Four arms per gripper hang the lifting bars of a sack-handling robot from its jaw shafts. That makes 1,200 a year, and they ride at the end of a long boom, so keep them light.

The shaft is 24.97 mm in diameter, with an 8 × 7 key, 36 mm long, on the side directly away from the bar. Along the shaft an arm has 42 mm, between a spacer and an end washer, and must fill it. The bar below is 25.4 mm wide and 22.2 mm high; its centre hangs 195 mm from the shaft's axis. One M10 screw comes up through the bar into the arm.

The jaw's cylinder can put 110 N m through each arm, bending it in the plane in which it swings.

The arm needs a wide hub for its key but little metal below it. I mill it from 6061-T6 flat bar, broach the keyway and tap the foot.

The hub is 42 mm wide, which fills the space and covers the 36 mm key. At 27 mm radius it leaves 11 mm of metal over the keyway. From there the arm tapers to a foot 26 mm wide, about the width of the bar, with an M10 thread 22 mm deep.

Between 45 and 138 mm from the shaft, pockets 13 mm deep on both faces leave a 16 mm web. At its lower end the web is 29.5 mm high: 110,000 / (16 × 29.5² / 6) = 47 MPa, far below the alloy's yield. The foot keeps its full 42 mm, so the bar has a broad seat.

CAD program (CadQuery, mm):

```python
"""Jaw arm, lying on its side: the shaft's axis is z, and the arm hangs toward -x."""

import math
import cadquery as cq


def tan(angle):
    return math.tan(math.radians(angle))


PITCH = {3: 0.5, 4: 0.7, 5: 0.8, 6: 1, 8: 1.25, 10: 1.5, 12: 1.75, 16: 2, 18: 1, 20: 2.5}  # M18 is the fine thread of a proximity switch
JAW_SHAFT = 25
JAW_KEY = (8, 7)
KEYWAY_HEIGHT = 3.3
JAW_ARM = 42
JAW_DROP = 195
JAW_WEB, JAW_RELIEF = (-138, -45), 13
TINE_BAR = (580, 25.4, 22.225)


def blind_thread(d, depth):
    """A blind tapped hole from x = 0 toward +x, with the tap drill's run-out and point."""
    core, bottom = (d - PITCH[d]) / 2, depth + 3 * PITCH[d]
    outline = [(0, 0), (0, d / 2), (depth, d / 2), (depth, core), (bottom, core), (bottom + core * tan(31), 0)]
    return cq.Workplane("XY").polyline(outline).close().revolve(360, (0, 0), (1, 0))


def keyed_bore(d, length):
    """The bore of a jaw's arm or lever, with its DIN 6885 keyway."""
    keyway = cq.Workplane("XY").box(d / 2 + KEYWAY_HEIGHT, JAW_KEY[0], length, centered=(False, True, False))
    return cq.Workplane("XY").circle(d / 2).extrude(length).union(keyway)


foot = TINE_BAR[2] / 2 - JAW_DROP
arm = (
    cq.Workplane("XY")
    .polyline([(0, 20), (foot, 13), (foot, -13), (0, -20)])
    .close()
    .extrude(JAW_ARM)
    .union(cq.Workplane("XY").circle(27).extrude(JAW_ARM))
)
arm = arm.edges("|Z").filter(lambda e: -27 < e.Center().x < 0).fillet(30)
arm = arm.cut(keyed_bore(JAW_SHAFT, JAW_ARM))

relief = cq.Workplane("XY").box(JAW_WEB[1] - JAW_WEB[0], 60, 2 * JAW_RELIEF)
for z in (0, JAW_ARM):
    arm = arm.cut(relief.translate((sum(JAW_WEB) / 2, 0, z)))

arm = arm.cut(blind_thread(10, 22).translate((foot, 0, JAW_ARM / 2)))

result = arm
```
